This part ends the right wing of a 13 kg drone where the wing slides onto the fuselage. On the mating plane, measured from the main spar's axis (spar 14 mm): the second spar, 12 mm, lies 110 mm behind and 1.5 mm lower; two latch hooks, 2 mm thick, sit 27 mm behind and 5 mm up, and 136 mm behind and 6 mm down; a D-sub plug sits 62 mm behind and 12 mm down, flange 53 × 12.5 mm, screws 47 mm apart, its face 3.2 mm inside the plane. The foam wing starts 13 mm outboard, with a flat-bottomed section 312 mm long and 42 mm thick, its nose 65 mm ahead and underside 25 mm below. A carbon sleeve of 23 mm bore round the main spar brings in 35 N m of twist when one rotor pulls alone. Yearly: 600.

Twist from the sleeve has to reach the two spars, while plug and hooks keep their places. One injection moulding in glass-filled nylon holds all of these in a single tool.

It is a shallow cup in the wing's own section: a 2.5 mm web on the mating plane and a 1.8 mm rim that reaches the foam, drafted 1°.

The sleeve is bonded on a hollow spigot, 22.9 mm across and 16 mm long. The glue sees 35,000 / (π × 22.9 × 16 × 11.4) = 2.7 MPa. The web passes the twist to the spars as a couple, 35 / 0.11 = 320 N. Bosses make the spar holes 5 mm deep, so the second spar bears at 320 / (12 × 5) = 5.3 MPa.

The plug sits in a well 4.2 mm deep, with two screw bosses behind it. Slots 2.3 mm wide locate the hooks, which are glued.

The part in CadQuery (millimetres):

```python
"""Wing rib right.

x runs outboard from the aircraft's centre plane, y forward from the wing's nose, z up.
The mating plane is x = 130; the main spar's axis lies at y = -65, z = 169.
"""

import math
import cadquery as cq

SPLIT_X = 130
WING_X = 143
WING_Z, EDGE = 144, 3  # flat underside; thickness of trailing edges
AEROFOIL = [(0, 0.39, 0.39), (0.004, 0.29, 0.48), (0.015, 0.19, 0.57), (0.04, 0.075, 0.7), (0.08, 0, 0.82), (0.14, 0, 0.92), (0.21, 0, 0.97),
            (0.3, 0, 0.98), (0.4, 0, 0.95), (0.52, 0, 0.86), (0.64, 0, 0.71), (0.76, 0, 0.51), (0.88, 0, 0.27), (1, 0, 0)]
SPARS = [(-65, 169, 14), (-175, 167.5, 12)]  # y, z, diameter
TUBE_WALL = 1
GLUE_GAP = 0.1
TORSION_D = 25
SPIGOT_LENGTH = 16
SPIGOT_D = TORSION_D - 2 * TUBE_WALL - GLUE_GAP
WING_CATCHES = [(-92, 174), (-201, 163)]  # y and z of the hooks
WING_PLUG_AT = (-127, 157)
WEB, RIM, DRAFT = 2.5, 1.8, 1
HOOK_THICK = 2
HOOK_SHANK = 3
HOOK_BARB = 0.8
PILOT = 1.8
DSUB = (53, 47, 41.3)  # D-sub shell to IEC 60807-3: flange, screw centres, rear shell
DSUB_HEIGHT = 12.5
DSUB_FLANGE = 1
DSUB_LEAN = 10
DSUB_REAR, DSUB_PLAY = (10.7, 4), 0.4  # height and length of the rear shell; room round it and round the flange
DSUB_MATED, WELL_BOSS = 6.4, 6  # between the flanges: 6.35 to 7.1 is fully mated, and the hooks' play adds 0.3
WELL_DEPTH = DSUB_MATED / 2 + DSUB_FLANGE


def slope(degrees):
    return math.tan(math.radians(degrees))


def rod(x, y, z, length, d, end_d=None):
    """A cylinder along x, or a cone that ends with end_d."""
    start, way = cq.Vector(x, y, z), cq.Vector(1, 0, 0)
    if end_d:
        return cq.Workplane(obj=cq.Solid.makeCone(d / 2, end_d / 2, length, start, way))
    return cq.Workplane(obj=cq.Solid.makeCylinder(d / 2, length, start, way))


def outline(points, radius=0):
    """A polygon of (y, z) points with rounded corners."""
    wire = cq.Workplane("YZ").polyline(points).close().val()
    return wire.fillet2D(radius, wire.Vertices()) if radius else wire


def drafted(wire, start, end):
    """A solid between two values of x that narrows toward the end."""
    narrow = wire.offset2D(-abs(end - start) * slope(DRAFT), "intersection")[0]
    ends = [wire.moved(cq.Location((start, 0, 0))), narrow.moved(cq.Location((end, 0, 0)))]
    return cq.Workplane(obj=cq.Solid.makeLoft(ends, True))


def between(table, key):
    """The row of a table at a value of its first column."""
    rows = sorted(table)
    a, b = next(((a, b) for a, b in zip(rows, rows[1:]) if key <= b[0]), rows[-2:])
    return [u + (v - u) * (key - a[0]) / (b[0] - a[0]) for u, v in zip(a, b)]


def wing_points(lead, trail, low, thick):
    """(y, z) round a wing section, from the trailing edge along the underside and back over the top."""
    lower = [(lead + (trail - lead) * f, low + thick * a) for f, a, b in AEROFOIL]
    upper = [(lead + (trail - lead) * f, low + thick * b + EDGE * f) for f, a, b in AEROFOIL]
    return lower[::-1] + upper[1:]


def foil(points, x):
    """An aerofoil as one curve round the nose and a straight trailing edge."""
    run = [f + 0.12 * math.sqrt(f) for f, *_ in AEROFOIL]
    return cq.Workplane("YZ", origin=(x, 0, 0)).spline(points, parameters=[-t for t in run[::-1]] + run[1:]).close()


def inset(points, wall):
    """The points of an aerofoil moved in by a wall."""
    moved = []
    for k, (y, z) in enumerate(points):
        (y0, z0), (y1, z1) = points[max(k - 1, 0)], points[min(k + 1, len(points) - 1)]
        run = math.hypot(y1 - y0, z1 - z0)
        moved.append((y - wall * (z1 - z0) / run, z + wall * (y1 - y0) / run))
    return moved


ROOT_POINTS = wing_points(0, -312, WING_Z, 42)


def hook_slot(y, z):
    play = 0.15
    low, high = z - HOOK_BARB - play, z + HOOK_SHANK + 0.1 + play
    return (cq.Workplane("YZ", origin=(SPLIT_X - 1, y, (low + high) / 2))
            .rect(HOOK_THICK + 2 * play, high - low).extrude(WEB + 1.5))


def well_outline(wall=0):
    half, height = (v / 2 + DSUB_PLAY + wall for v in (DSUB[0], DSUB_HEIGHT))
    y, z = WING_PLUG_AT
    return outline([(y - half, z - height), (y + half, z - height), (y + half, z + height), (y - half, z + height)], 1 + wall)


def dee(width, height, radius):
    """The corners of a D-sub's shell before rounding, with its long side down."""
    corner = width / 2 - radius + radius / slope(45 - DSUB_LEAN / 2)
    foot = corner - height * slope(DSUB_LEAN)
    return [(-corner, -height / 2), (corner, -height / 2), (foot, height / 2), (-foot, height / 2)]


def plug_seat(body):
    """A well into which a D-sub is screwed from the mating side; its rear shell passes the floor only with the long side down."""
    _, centres, rear = DSUB
    y, z = WING_PLUG_AT
    floor = SPLIT_X + WELL_DEPTH
    body = body.union(drafted(well_outline(RIM), SPLIT_X + WEB, floor + RIM))
    body = body.cut(drafted(well_outline(), SPLIT_X, floor))
    for way in (1, -1):
        screw = y + way * centres / 2
        body = body.union(rod(floor, screw, z, WELL_BOSS, 4.8, end_d=4.6))
        body = body.cut(rod(floor, screw, z, WELL_BOSS, PILOT))
    window = (cq.Workplane("YZ", origin=(floor, y, z))
              .polyline(dee(rear + 2 * DSUB_PLAY, DSUB_REAR[0] + 2 * DSUB_PLAY, 3)).close()
              .extrude(WELL_BOSS).edges("|X").fillet(3))
    return body.cut(window)


def foil_cup(points, face, end):
    """An aerofoil web on the mating plane, with a drafted rim that reaches to the foam."""
    back = face + WEB
    web = foil(points, face).extrude(WEB)
    rim = cq.Solid.makeLoft([foil(points, back).val(), foil(inset(points, (end - back) * slope(DRAFT)), end).val()], True)
    room = inset(points, RIM)
    nose = len(room) // 2
    lower, upper = room[:nose], room[nose + 1:]
    last = between([(b[1] - a[1], a[0]) for a, b in zip(lower[:2], upper[:-3:-1])], 2)[1]
    ends = [(last, between(half, last)[1]) for half in (lower, upper)]
    hollow = outline([ends[0], *(p for p in lower + upper if p[0] > last + 2), ends[1]])
    return web.union(cq.Workplane(obj=rim)).cut(drafted(hollow, end, back))


def make_wing_rib_right():
    body = foil_cup(ROOT_POINTS, SPLIT_X, WING_X)
    root, (y, z) = SPLIT_X + WEB, SPARS[0][:2]  # of the spigot for the torsion sleeve
    body = body.union(rod(root, y, z, SPIGOT_LENGTH, SPIGOT_D, end_d=SPIGOT_D - 0.3))
    body = body.union(rod(root + SPIGOT_LENGTH, y, z, 1, SPIGOT_D - 0.3, end_d=SPIGOT_D - 1.5))
    body = body.cut(rod(root + 2.5, y, z, SPIGOT_LENGTH, SPIGOT_D - 2 * WEB, end_d=SPIGOT_D - 2 * WEB + 0.35))
    for y, z, d in SPARS:
        body = body.union(rod(SPLIT_X, y, z, WEB + 2.5, d + 3))
        body = body.cut(rod(SPLIT_X - 1, y, z, WEB + 5, d))
    body = plug_seat(body)
    for y, z in WING_CATCHES:
        body = body.cut(hook_slot(y, z))
    return body


result = make_wing_rib_right()
```
